Pilot air at up to 1.5 MPa surrounds a solenoid's plunger, and this tube must keep it out of the coil while guiding the plunger for 50 million cycles. Measured back from the tube's sealing face, which sits on a 12 × 1 mm O-ring in a 16 mm recess, the coil case clamps at 0.8 mm round a 10.8 mm hole, a yoke leg with an 8.2 mm eye lies from 5.2 to 6.7 mm, and the fixed core's pole must stand at 13.3 mm, with a 7.05 mm spigot 3 mm long and an 8 mm shoulder behind it. Inside move a 7 mm plunger and its 9 mm flange, which rests from 0.1 to 0.9 mm and shifts 0.35 mm back against a spring 8.5 mm across and 3.5 mm long; the yearly need is 50,000 tubes.

A magnetic tube would lead the flux round the gap instead of through the plunger, so this one is non-magnetic 304 stainless. It is turned, because its length sets that gap: at 16.3 mm the core's shoulder puts the pole at 13.3 mm.

Between the 7 mm plunger and the 8.2 mm eye there is room for little wall. With an 8 mm outside and a 7.1 mm reamed bore it is 0.45 mm thick. At proof the hoop stress is highest in the wider front, where the wall is 0.5 mm: 1.5 × 9.1 / (2 × 0.5) = 14 MPa.

The front widens to a bell of 9.1 mm bore, which guides the plunger's flange. It is 4.4 mm deep for the 3.5 mm spring, the 0.8 mm flange and 0.1 mm to spare. Its outer end stops 0.3 mm short of the yoke.

Air out to the O-ring's 14 mm rim lifts with 154 mm² × 1.5 MPa = 231 N. The 15.8 mm flange covers the ring and bears on the case over a 2.5 mm wide band.

The model, in OpenSCAD:

```openscad
// Guide tube. With the core welded on, it holds the pilot's pressure and sets the magnet's gap; the coil stays dry.

$fn = 96;
eps = 0.01;

body_x0 = -30;
pilot_l = 11;
coil_l = 28;
coil_x1 = body_x0 - pilot_l;
coil_x0 = coil_x1 - coil_l;
button_x = body_x0 - pilot_l / 2;
button_tip = 2;
lift = 0.35;
plunger_l = 17;
nose_x = button_x - button_tip / 2 + lift;
plunger_x = nose_x - plunger_l;
core_x = coil_x0 + 0.3;
core_spigot = 3;
core_l = plunger_x - lift - core_x;
tube_d = 8;
tube_bore = 7.1;
tube_flange_d = 15.8;
tube_flange_t = 0.8;
bell_bore = 9.1;
bell_depth = 4.4;
bell_wall = 0.5;
tube_x = coil_x1 + tube_flange_t;
tube_l = tube_x - core_x - core_l + core_spigot;

module guide() {
    difference() {
        union() {
            cylinder(d = tube_flange_d, h = tube_flange_t);
            cylinder(r = bell_bore / 2 + bell_wall, h = bell_depth + bell_wall);
            cylinder(d = tube_d, h = tube_l);
        }
        translate([0, 0, -eps])
            cylinder(d = tube_bore, h = tube_l + 2 * eps);
        translate([0, 0, -eps])
            cylinder(d = bell_bore, h = bell_depth + eps);
    }
}

guide();
```
